- Reaches from a furnace lid out to guide rollers, so the lid can't swing while a portal carries it.
- Datum: lid centre, and the top of a foot plate on the lid. The foot runs from 1,400 to 1,760 mm out and is 270 wide.
- A roller plate, 420 high and 320 wide, stands upright with its back at 2,741 mm and its middle 125 above the foot's top.
- The rollers work 60 mm beyond that back face, on two levels 160 mm above and below its middle.
- Load: 5 kN sideways; either level may take all of it.
- Sideways give under load: below 1 mm.
- A gas pipe rings the lid out to 1,320 mm.
- A 5 mm cap with a 6 mm vent hole is welded over the arm's inner end.
- Yearly need: 12. Warm surroundings.

A side load on one roller level bends the arm and twists it too, so it should be a closed section. Stock 250 x 150 x 8 hollow section in S355 needs only two saw cuts. Standing 250 high on the foot, its axis meets the middle of the roller plate.

The free length from foot to rollers is 1.04 m. At 5 kN that is 5.2 kN m, about 17 MPa across the 150 width, with 0.4 mm of give. The twist, 5 kN at 160 mm, adds under 2 MPa.

The outer end is square for the roller plate. The inner end is cut at 45°, with the underside longer: it starts at 1,415 mm and the top at 1,665. That keeps 345 mm of weld on the foot, drops a corner that would carry little, and stays clear of the gas pipe.

CAD program (FreeCAD, mm):

```python
"""Guide arm, lying along z with its outer end at +z and its top at +x.

The origin is on its axis at mid-length: 2,140.5 mm out from the lid's centre and 125 above the foot's top.
"""

import FreeCAD as App
import Part
from FreeCAD import Vector
from math import radians, tan

# vent not drilled in this arm: the cap on its inner end has the vent hole
ARM, ARM_START, ARM_END, ARM_MITRE = (250, 150, 8), 1540, 2741, 45


def rounded_bar(w, h, radius, z0, z1):
    bar = Part.makeBox(w, h, z1 - z0, Vector(-w / 2, -h / 2, z0))
    corners = [e for e in bar.Edges if e.BoundBox.ZLength > (z1 - z0) / 2]
    return bar.makeFillet(radius, corners)


def mitre(z, angle, w, h):
    rise = w * tan(radians(angle))
    outline = Part.makePolygon([
        Vector(-w, -h, z - rise),
        Vector(w, -h, z + rise),
        Vector(w, -h, z - 2 * w),
        Vector(-w, -h, z - 2 * w),
        Vector(-w, -h, z - rise),
    ])
    return Part.Face(outline).extrude(Vector(0, 2 * h, 0))


length = ARM_END - ARM_START
start = ARM_MITRE

w, h, wall = ARM
bottom = -length / 2 - w
top = length / 2

outer = rounded_bar(w, h, 2 * wall, bottom, top)
inner = rounded_bar(w - 2 * wall, h - 2 * wall, wall, bottom, top)
part = outer.cut(inner)
part = part.cut(mitre(-length / 2, start, w, h))

result = part.removeSplitter()
Part.show(result)
```
